- A door over the opening through which a gear leaves its cover.
- Datum: the hinge's axis, at its middle. x is positive toward the machine, z up.
- Hinge: pin 2 × 26. The cover's own knuckles take its two ends and leave 13 free in the middle.
- Cover: front face 1.1 in front of the axis. Opening from x = −16 to 14, from the top down to z = −41.9.
- Next to it, from x = 14 to 29, is the edge of a side plate with a slot between z = −12 and −32, which should be covered as far as possible.
- Behind the hinge, for the open door to lean on: the knob of a screw, 24 across, centred at x = 21.5 and 24.9 behind the axis. Its top is at z = 25.6, and 15.5 higher when the screw is backed off to let the gear out.
- It must open upward with one finger, rest once it is past vertical, and fall shut by itself from anywhere short of that.
- No load but handling. Dry workshop; 2,000 a year.

Its own weight has to close it, so a plain hanging leaf is enough, with no spring or catch. I use 0.91 mm DC01, laser cut, curled and zinc plated; it weighs about 18 g.

The leaf is 48 wide, from x = −20.5 to 27.5. It laps the opening's outer edge by 4.5 and covers 13.5 of the 15 mm plate edge with its slot. It hangs flat against the cover's front. Just below the sill it curls outward at a radius of 2.5 into a lip for the finger, which lifts on the round underside. The curl stops at 150°, so the sheet's raw edge stays open at the lip's front, facing up and outward; it must be deburred before plating. With the lip, the leaf is 45.5 high.

At the top a notch 28 wide makes room for the cover's knuckles. From its middle rises a single knuckle, 12.5 wide, so it has 0.25 of play at each side. It is curled through 290° to an inside radius of 1.1, loose on the 2 mm pin, so that the flap drops freely.

The part in build123d (millimetres):

```python
"""Flap. Its origin is the middle of the hinge."""

from math import cos, radians, sin
from build123d import *

PLATE_TOP = 65
GUARD_T = 0.91  # 20 gauge
GUARD_LAP = 13.5
GUARD_ROOF = PLATE_TOP + GUARD_T
HINGE_X, HINGE_L, HINGE_PIN_D = -14, 26, 2
FLAP_KNUCKLE_L = 12.5
KNUCKLE_CURL = 290
FLAP_KNUCKLE_R = HINGE_PIN_D / 2 + 0.1
HINGE_NOTCH_L, HINGE_NOTCH = HINGE_L + 2, 3
HINGE_Z = GUARD_ROOF + HINGE_PIN_D / 2
FLAP_W, FLAP_H = 48, 45.5
FLAP_LIP_R, FLAP_LIP_CURL = 2.5, 150


def polar(radius, angle):
    return radius * cos(radians(angle)), radius * sin(radians(angle))


def folded_section(plane, start, heading, moves, thickness):
    """Section of folded sheet along its middle: a move is a length, or (angle to the left, inside radius)."""
    here = Vector(start)
    with BuildSketch(plane) as section:
        with BuildLine():
            half = Vector(polar(thickness / 2, heading + 90))
            Line(here - half, here + half)
            for move in moves:
                if isinstance(move, tuple):
                    angle, radius = move
                    outward = heading + (-90 if angle > 0 else 90)
                    centre = here - Vector(polar(radius + thickness / 2, outward))
                    for r in (radius, radius + thickness):
                        ThreePointArc([centre + Vector(polar(r, outward + angle * k / 2)) for k in range(3)])
                    here = centre + Vector(polar(radius + thickness / 2, outward + angle))
                    heading += angle
                    half = Vector(polar(thickness / 2, heading + 90))
                else:
                    step = Vector(polar(move, heading))
                    for side in (here - half, here + half):
                        Line(side, side + step)
                    here += step
            Line(here - half, here + half)
        make_face()
    return section.sketch


middle, top = -FLAP_KNUCKLE_R - GUARD_T / 2, GUARD_ROOF - HINGE_Z
with BuildPart() as flap:
    # Leaf with a finger lip
    extrude(folded_section(Plane.YZ.offset(GUARD_LAP - HINGE_X), (middle, top), -90,
                           [FLAP_H - FLAP_LIP_R - GUARD_T, (-FLAP_LIP_CURL, FLAP_LIP_R)], GUARD_T), FLAP_W, dir=(-1, 0, 0))
    # Knuckle, curled back out of a notch
    Box(HINGE_NOTCH_L, 2 * HINGE_NOTCH, 2 * HINGE_NOTCH, mode=Mode.SUBTRACT)
    extrude(folded_section(Plane.YZ, (middle, -HINGE_NOTCH), 90, [HINGE_NOTCH, (-KNUCKLE_CURL, FLAP_KNUCKLE_R)], GUARD_T),
            FLAP_KNUCKLE_L / 2, both=True)

result = flap.part
```
